- Hand control of a laboratory jack that may carry a hot plate; turned with up to 3.0 N m, often with wet or gloved fingers.
- Datum: back face of the brass core it is built round. The core is 10 mm in diameter and 14 mm long, with a groove of 8.5 mm diameter from 6 to 8 mm.
- A ram must reach the core's front face to press the finished knob onto the screw.
- A cap then closes the front: a disc 32 mm across and 1.5 mm thick, with a ring behind it of 27.8 mm outside diameter, 1.2 mm wall and 2.5 mm length.
- Bench surface: 27.4 mm below the axis at the lowest setting. There, the jack's base ends 16 mm behind the datum, and fingers must fit between it and the grip.
- Wiped with water and ethanol.
- 2,000 a year.

Phenolic stays hard and cool to the touch near a hot plate, and compression moulding it round the brass needs only a small tool.

The grip is 40 mm across, which leaves 7.4 mm above the bench; 3.0 N m is then 150 N at the rim, a hard turn. Sixteen flutes 0.9 mm deep give wet fingers a hold. The rim starts 13 mm ahead of the datum on a narrower hub, so fingers have 29 mm behind it.

The mould parts at the back of the rim, the widest point, and the outer walls lean 1° or more away from it both ways. A front pocket 7.5 mm deep cores out the thick centre and leaves a 4 mm web behind it, close to the hub's wall. From its floor a 9 mm hole reaches the brass, for the mould's pin and then the ram.

The groove keeps the core from pulling out, but doesn't key it against turning: 3.0 N m is 600 N at its 10 mm diameter, and on a smooth, round core only the phenolic's shrinkage would hold that. So the core's designer is asked for a diamond knurl of 1 mm pitch on its outside, both sides of the groove, 10 mm over the crests; no knob may be moulded before the core has it. The phenolic fills it in the mould; over the knurl's 12 mm of length, 600 N is 1.6 MPa of shear, which phenolic bears many times over. The program draws the knurl plain, at its crests.

The pocket's mouth is 28 mm, inside a 32.2 mm recess 1 mm deep, which seats the cap.

CAD program (build123d, mm):

```python
"""Knob."""

from math import radians, tan
from build123d import *

KNOB_D, KNOB_H = 40, 24.5
HUB_D, HUB_H, HUB_R = 18, 13, 1.5
NOSE_D, NOSE_H = 13, 4
KNOB_EDGE = 1.5
FLUTES, FLUTE_R, FLUTE_DEPTH = 16, 7, 0.9
POCKET_D, POCKET_DEPTH = 28, 7.5  # cored out under the cap
CORE_PIN_D = 9  # holds the insert down in the mould, and lets the press's ram bear on the brass
DRAFT = 1
INSERT_D, INSERT_LENGTH = 10, 14  # over the crests of its diamond knurl, drawn plain; the knurl carries the torque
INSERT_BORE, INSERT_MOUTH = 6, 7.6  # the countersunk mouth seats on the thread's chamfer
GROOVE_D, GROOVE_WIDTH = 8.5, 2
CAP_D = 32
CAP_SUNK = 1
CAP_PLAY = 0.1
SKIRT_WALL = 1.2
SEAT_DEPTH = 4
ON_FLOOR = (Align.CENTER, Align.CENTER, Align.MIN)


def make_knob_insert():
    with BuildPart() as insert:
        with BuildSketch(Plane.XZ):
            with Locations((INSERT_BORE / 2, 0)):
                Rectangle((INSERT_D - INSERT_BORE) / 2, INSERT_LENGTH, align=Align.MIN)
            with Locations((GROOVE_D / 2, INSERT_LENGTH / 2)):
                Rectangle(INSERT_D, GROOVE_WIDTH, align=(Align.MIN, Align.CENTER), mode=Mode.SUBTRACT)
        revolve(axis=Axis.Z)
        chamfer(insert.edges().group_by(Axis.Z)[0].sort_by(SortBy.RADIUS)[0], (INSERT_MOUTH - INSERT_BORE) / 2)
    return insert.part


hub, rim, lean = HUB_D / 2, KNOB_D / 2, tan(radians(DRAFT))
with BuildPart() as knob:
    with BuildSketch(Plane.XZ) as section:
        Polygon((0, 0), (NOSE_D / 2, 0), (hub - lean * (HUB_H - NOSE_H), NOSE_H), (hub, HUB_H), (rim, HUB_H),
                (rim - lean * (KNOB_H - HUB_H), KNOB_H), (0, KNOB_H), align=None)
        corners = section.vertices().sort_by(Axis.X)
        fillet(corners[3:5], HUB_R)
        chamfer(section.vertices().sort_by(Axis.X)[-2], KNOB_EDGE)
    revolve(axis=Axis.Z)
    with Locations((0, 0, HUB_H)), PolarLocations(rim + FLUTE_R - FLUTE_DEPTH, FLUTES):
        Cone(FLUTE_R, FLUTE_R + lean * KNOB_H, KNOB_H, align=ON_FLOOR, mode=Mode.SUBTRACT)
    with Locations((0, 0, KNOB_H)):
        CounterBoreHole(POCKET_D / 2, CAP_D / 2 + CAP_PLAY, CAP_SUNK, SEAT_DEPTH)
        Hole(CORE_PIN_D / 2, KNOB_H - INSERT_LENGTH)
    with BuildSketch(Plane.XY.offset(KNOB_H - POCKET_DEPTH)):
        Circle(POCKET_D / 2 - SKIRT_WALL)
    extrude(amount=POCKET_DEPTH, taper=-DRAFT, mode=Mode.SUBTRACT)
    Cylinder(GROOVE_D / 2, INSERT_LENGTH, align=ON_FLOOR, mode=Mode.SUBTRACT)
    add(make_knob_insert(), mode=Mode.SUBTRACT)

result = knob.part
```
